A clear, layered controller case needs the spacer frame directly under its circuit board. The stack is 84 × 44 mm with fully round ends, and this layer is 2 mm high. The middle must stay open for the parts under the board.

Datum: the stack's centre. Brass hexagon spacers, 3 mm across flats, pass through at (−22.5, 18), (35.8, 9.1), (−32.4, −13.3) and (26.2, −17.1). Screws are driven into them with 0.03 N m from both ends, and no spanner can reach them. A USB-C socket 8.9 mm wide faces out at (0, 22). A radio antenna, 18 mm wide, starts 12 mm from (−20, 0) in the direction 165° and runs 6.2 mm outward.

The frame is clamped, and carries little else. Yearly need: 5,000. No tooling money is set aside.

With no money for tools, I laser-cut it from 2 mm clear acrylic. A rim 3 mm wide follows the outline, and round lands of 7.8 mm surround the spacers.

The frame is the spanner. Each land has a hexagonal hole 3.15 mm across flats, which lets the spacer in with 0.15 mm of play and stops it from turning. At 0.03 N m the spacer's six corners press square on the hole's flats, 0.72 mm from each flat's middle, so each bears about 30/(6 × 0.72) = 7 N. That is still a light load for the land. At least 2 mm of acrylic stays round each hexagon.

The rim is cut through for 10.4 mm at the USB socket, so inside and outside become one continuous cut.

The antenna's corners reach 20.3 mm from the round end's centre, past the rim's inner edge at 19 mm. A notch in the rim gives them about 0.3 mm, and the rim keeps about 1.4 mm there.

The model, in CadQuery:

```python
"""Lower frame."""

import math
import cadquery as cq

USB_W = 8.94
CASE_W = 84
CASE_D = 44
THIN = 2
FRAME_W = 3
FRAME_BOSS_D = 7.8
SPACER_AF = 3
SPACER_PLAY = 0.15
CASE_SCREW_R = 18.2  # from the centre of each round end


def case_screw(side, angle):
    return (side * (CASE_W - CASE_D) / 2 + CASE_SCREW_R * math.cos(math.radians(angle)), CASE_SCREW_R * math.sin(math.radians(angle)))


CASE_SCREWS = [case_screw(-1, 98), case_screw(1, 30), case_screw(-1, 227), case_screw(1, -70)]
RADIO_ANGLE, ANTENNA_ROOT, ANTENNA_L, ANTENNA_W = 165, 12, 6.2, 18  # the radio antenna lies between two of the spacers


def boss_corner(edge):
    """Whether an upright edge is where a screw boss meets the frame's inner wall."""
    c = edge.Center()
    on_boss = any(abs(math.dist((c.x, c.y), at) - FRAME_BOSS_D / 2) < 0.01 for at in CASE_SCREWS)
    return on_boss and math.hypot(max(abs(c.x) - (CASE_W - CASE_D) / 2, 0), c.y) > CASE_D / 2 - FRAME_W - 0.01


# turned so that the seam of the cylinder stays clear of the filleted corners
boss = cq.Workplane("XY").circle(FRAME_BOSS_D / 2).extrude(THIN).rotate((0, 0, 0), (0, 0, 1), 90)

room = cq.Workplane("XY").slot2D(CASE_W - 2 * FRAME_W, CASE_D - 2 * FRAME_W).extrude(THIN)
for x, y in CASE_SCREWS:
    room = room.cut(boss.translate((x, y, 0)))
room = room.edges("|Z").filter(boss_corner).fillet(1)

# room for the antenna's corners
antenna = (
    cq.Workplane("XY")
    .box(ANTENNA_L + 0.4, ANTENNA_W + 0.8, THIN, centered=(False, True, False))
    .edges("|Z")
    .fillet(0.6)
    .translate((ANTENNA_ROOT, 0, 0))
    .rotate((0, 0, 0), (0, 0, 1), RADIO_ANGLE)
    .translate((-(CASE_W - CASE_D) / 2, 0, 0))
)

frame = (
    cq.Workplane("XY")
    .slot2D(CASE_W, CASE_D)
    .extrude(THIN)
    .cut(room)
    .moveTo(0, CASE_D / 2)
    .rect(USB_W + 1.5, 4 * FRAME_W)  # for the programming socket
    .cutThruAll()
    .pushPoints(CASE_SCREWS)
    .polygon(6, (SPACER_AF + SPACER_PLAY) / math.cos(math.radians(30)))  # keeps the spacers from turning
    .cutThruAll()
    .cut(antenna)
)

result = frame
```
